This piece holds the wound stator of a 2 kW servo motor and joins its end brackets. Datum: front end face, z = 0, on the shaft axis.

- Brackets: faces 104 mm apart. Spigots 6 long, 158 across in front and 160 behind. Four M8 screws at each end on a 186 circle, the first 32 degrees from horizontal.
- Steel stator stack: 160.28 ±0.06 across, from z = 23 to 78. It passes on 32 N m and 110 W, and must hold at 100 C. A notch along its top, 4 wide and 1.8 deep, takes a 3 mm pin at z = 66.
- M12 bolts with 18 mm heads on a 200 circle at the corners, tightened from behind.
- On top: connector pedestal, foot 45 along by 59 across, centred at z = 80, with M3 screws 31.75 apart. Three leads enter at z = 89.5. Under the pedestal the earth lead goes to an M4 screw on bare metal at z = 81, 16 to the right seen from behind. Two M8 eyebolts lift 17 kg.

Stay within the 180 square front flange. Coolant splashes it. We need 3,000 a year, and longer versions will follow.

Longer versions are coming, so I make the section once as a hollow 6063 extrusion and saw it to length. It also carries heat well.

The outline is a 178 square with its corners cut back to a floor 90 from the axis. That leaves an M12 head 1 mm clear and a 10 mm wall over the stator.

The bore is 160, so the stack shrinks in with 0.28. At 180 C the frame opens by 160 × 23e-6 × 160 = 0.59, enough to drop it in. At 100 C the loosest fit still has 0.06 left. The step to the 158 front bore stops the stack at z = 23, and a small pin hole lets a pin steer it.

The eyebolts go 49 to each side, where the metal above the bore is 26 deep. The pedestal's gasket lies in a recess 0.8 deep, so the pedestal's edge seats on metal. The lead window is counterbored to leave about 3 mm for a bushing.

The model, in CadQuery:

```python
"""Frame. z = 0 is its front end face; x runs across and y up.

Stations, and names that end in _AT, are measured from the motor's mounting face, 16 in front of that.
"""

from math import cos, hypot, radians, sin, sqrt, tan
import cadquery as cq

DRAFT = 1  # degrees; only the default of lean(), the frame itself has no draft
FLANGE_T = 16
TIE_PCD = 186
TIE_ANGLE = 32
TIE_D = 8
TIE_TAPPED = 19
FRAME, LOBE, CHANNEL_FLOOR, LOBE_R, CHANNEL_R = 178, 58, 90, 4, 7
FRAME_AT, REAR_AT = FLANGE_T, 120
FRAME_L = REAR_AT - FRAME_AT
FRONT_BORE, STATOR_BORE = 158, 160  # the step between them stops the stator
EYE_SPOTS = [(-49, 84), (49, 62)]  # across, station
EYE_TAPPED = 15.5
WINDOW_D, WINDOW_AT, WINDOW_SINK_D, WINDOW_SINK = 12, 105.5, 18, 6.2  # way for the phase leads, sunk to leave a wall for its bushing
EARTH_SPOT = (16, 97)
KEY_AT = 82
KEY_D = 3
STACK_AT = 39
PEDESTAL_AT = 96
PEDESTAL_R = 3
PEDESTAL_FOOT = (45, 59)
RECEPTACLE_TAPPED = 6
GASKET_SET = 0.8
RECESS = [side - 2 for side in PEDESTAL_FOOT]  # the gasket lies sunk in the frame, and the pedestal's edge seats on metal
POWER = dict(thread=34.925, flange=41.3, holes=31.75, nut_z=10, nut=40.5, shell=36.5, rise=58, reach=25, pin=2.4, rings=[(0, 1), (9.5, 7)], roll=32)
PITCH = {3: 0.5, 4: 0.7, 8: 1.25}


def polar(r, angle):
    return r * cos(radians(angle)), r * sin(radians(angle))


def circle_of(pcd, count, first):
    return [polar(pcd / 2, first + k * 360 / count) for k in range(count)]


def square_of(pitch):
    return circle_of(pitch * sqrt(2), 4, 45)


def turned_by(point, angle):
    x, y = point
    return x * cos(radians(angle)) - y * sin(radians(angle)), x * sin(radians(angle)) + y * cos(radians(angle))


def lean(height, angle=DRAFT):
    return height * tan(radians(angle))


TIE_SPOTS = circle_of(TIE_PCD, 4, TIE_ANGLE)


def turned(*corners):
    """The solid of revolution about z through corners (r, z)."""
    return cq.Workplane("XZ").polyline(corners).close().revolve(360, (0, 0, 0), (0, 1, 0))


def drilled(d, depth):
    """A blind hole down from z = 0: d wide for depth, then the tap drill's run-out and point."""
    core, deep = (d - PITCH[d]) / 2, depth + 2 * PITCH[d]
    return turned((0, 0), (d / 2, 0), (d / 2, -depth), (core, -depth), (core, -deep), (0, -deep - lean(core, 20))).val()


def frame_corners():
    """The cross-shaped outline of frame and rear bracket; its corner channels let a key reach the mounting bolts."""
    foot = CHANNEL_FLOOR * sqrt(2) - LOBE
    quarter = [(FRAME / 2, LOBE), (foot, LOBE), (LOBE, foot), (LOBE, FRAME / 2)]
    return [turned_by(c, 90 * k) for k in range(4) for c in quarter]


def frame_bore_corners():
    step = STACK_AT - FRAME_AT
    return [(FRONT_BORE / 2 + 0.6, 0), (FRONT_BORE / 2, 1), (FRONT_BORE / 2, step), (STATOR_BORE / 2, step), (STATOR_BORE / 2, FRAME_L - 1),
            (STATOR_BORE / 2 + 0.6, FRAME_L)]


def on_frame_top(across, station, below=0):
    return cq.Location((across, FRAME / 2 - below, station - FRAME_AT), (-90, 0, 0))


def from_axis(edge):
    return hypot(edge.Center().x, edge.Center().y)


RECEPTACLE_SPOTS = [(x, PEDESTAL_AT + z) for x, z in square_of(POWER["holes"])]

frame = cq.Workplane("XY").polyline(frame_corners()).close().extrude(FRAME_L)
frame = frame.edges("|Z").filter(lambda e: from_axis(e) < CHANNEL_FLOOR + 5).fillet(CHANNEL_R)
frame = frame.edges("|Z").filter(lambda e: from_axis(e) > hypot(FRAME / 2, LOBE) - 1).fillet(LOBE_R)
frame = frame.cut(turned((0, 0), *frame_bore_corners(), (0, FRAME_L)))

tie_hole = drilled(TIE_D, TIE_TAPPED)
for x, y in TIE_SPOTS:
    for z, turn in ((0, 180), (FRAME_L, 0)):
        frame = frame.cut(tie_hole.moved(cq.Location((x, y, z), (turn, 0, 0))))
for spot in EYE_SPOTS:
    frame = frame.cut(drilled(8, EYE_TAPPED).moved(on_frame_top(*spot)))

# under the pedestal: the gasket's recess, the screws, the lead window, the earth screw and the stator's pin
recess = cq.Workplane("XY").rect(*RECESS[::-1]).extrude(-GASKET_SET).edges("|Z").fillet(PEDESTAL_R)
frame = frame.cut(recess.val().moved(on_frame_top(0, PEDESTAL_AT)))
for spot in RECEPTACLE_SPOTS:
    frame = frame.cut(drilled(3, RECEPTACLE_TAPPED).moved(on_frame_top(*spot, GASKET_SET)))
for spot, d, deep in (((0, WINDOW_AT), WINDOW_SINK_D, WINDOW_SINK), ((0, WINDOW_AT), WINDOW_D, 15), (EARTH_SPOT, 4, 15), ((0, KEY_AT), KEY_D, 15)):
    hole = cq.Workplane("XY").circle(d / 2).extrude(-deep)
    frame = frame.cut(hole.val().moved(on_frame_top(*spot)))

result = frame
```
